A 100 kg cleaning machine rolls on two rear wheels when tipped back. This is the part between axle and tyre. Datum: the wheel's axis and mid-plane, outboard positive.

- Turn freely on a 16 mm steel axle, between a bush face at −28 mm and a retaining cap at +14.4 mm.
- Carry 490 N, and 1,500 N over bumps.
- Hold a foam tyre, cast directly on it, 300 mm across and 46 mm wide. Leave at least 25 mm of foam under the tread, and keep it from sliding off sideways.
- Take a snap-on cover of 92 mm radius whose edge lands at +1.75 mm. Its five hooks, 18 mm wide and equally spaced, lie at radius 78 to 80 mm with barbs to 80.9 mm, and catch at −1.85 mm.
- Wet floors and detergent.
- 4,000 a year.

Polypropylene withstands detergent and runs on steel without a separate bearing. The hub is 41.5 mm long, so a bump presses it with 1,500 / (16 × 41.5) = 2.3 MPa on average. Its bore is 16.24 mm at the middle and widens slightly to both ends for draft.

It is one injection moulding. A 3.5 mm web joins hub and rim, with five thin spokes on the inboard side only, because the cover needs the outboard side. Five slots 19 mm wide end at radius 80.1 mm, so each barb catches by 0.8 mm.

The rim is 42 mm wide. From its middle a tongue about 3 mm thick rises to radius 124 mm. The foam closes round it and cannot slide sideways, and 26 mm of foam remains above it.

CAD program (FreeCAD, mm):

```python
"""Wheel centre."""

import FreeCAD as App
import Part
from FreeCAD import Vector

AXLE_D = 16
RIM_R = 111
HUB_IN = 27.5
HUB_OUT = 14
WEB = 3.5
HOOK_R = 79
HOOK_W = 18
HOOKS = 5

ORIGIN = Vector(0, 0, 0)
Z = Vector(0, 0, 1)


def turned(*profile):
    """A solid of revolution about Z from points (radius, z)."""
    points = [Vector(r, 0, z) for r, z in profile]
    return Part.Face(Part.makePolygon(points + points[:1])).revolve(ORIGIN, Z, 360)


def wheel_core():
    """What lies on the inner side of the wheel's parting."""
    return turned((0, 0), (94.5, 0), (94.5, 15.5), (104, 17.5), (109.5, 19), (109.5, 0), (300, 0), (300, -90), (0, -90))


half, bore = WEB / 2, AXLE_D / 2 + 0.12
wheel = turned((bore, 0), (bore + 0.25, -HUB_IN), (11.6, -HUB_IN), (12.1, -half), (95.8, -half), (96.2, 14), (104.5, 16), (107.8, 17.5), (108.4, -21), (RIM_R - 0.3, -21), (RIM_R + 0.2, -half),
               (124, -1.5), (124, 1.5), (RIM_R + 0.2, half), (RIM_R - 0.2, 21), (105, 21), (103.5, 19), (93, 17), (92.6, half), (12.1, half), (11.8, HUB_OUT), (bore + 0.13, HUB_OUT))

# spokes
section = [Vector(11, y, z) for y, z in ((-1.5, 20), (1.5, 20), (0.9, -19), (-0.9, -19))]
spoke = Part.Face(Part.makePolygon(section + section[:1])).extrude(Vector(98.2, 0, 0)).common(wheel_core())
wheel = wheel.multiFuse([spoke.rotated(ORIGIN, Z, (k + 0.5) * 360 / HOOKS) for k in range(HOOKS)])

# slots for the cover's hooks
slot = Part.makeBox(6, HOOK_W + 1, 10, Vector(HOOK_R - 1.9 - 3, -(HOOK_W + 1) / 2, -5))
wheel = wheel.cut([slot.rotated(ORIGIN, Z, k * 360 / HOOKS) for k in range(HOOKS)])

result = wheel.removeSplitter()
Part.show(result)
```
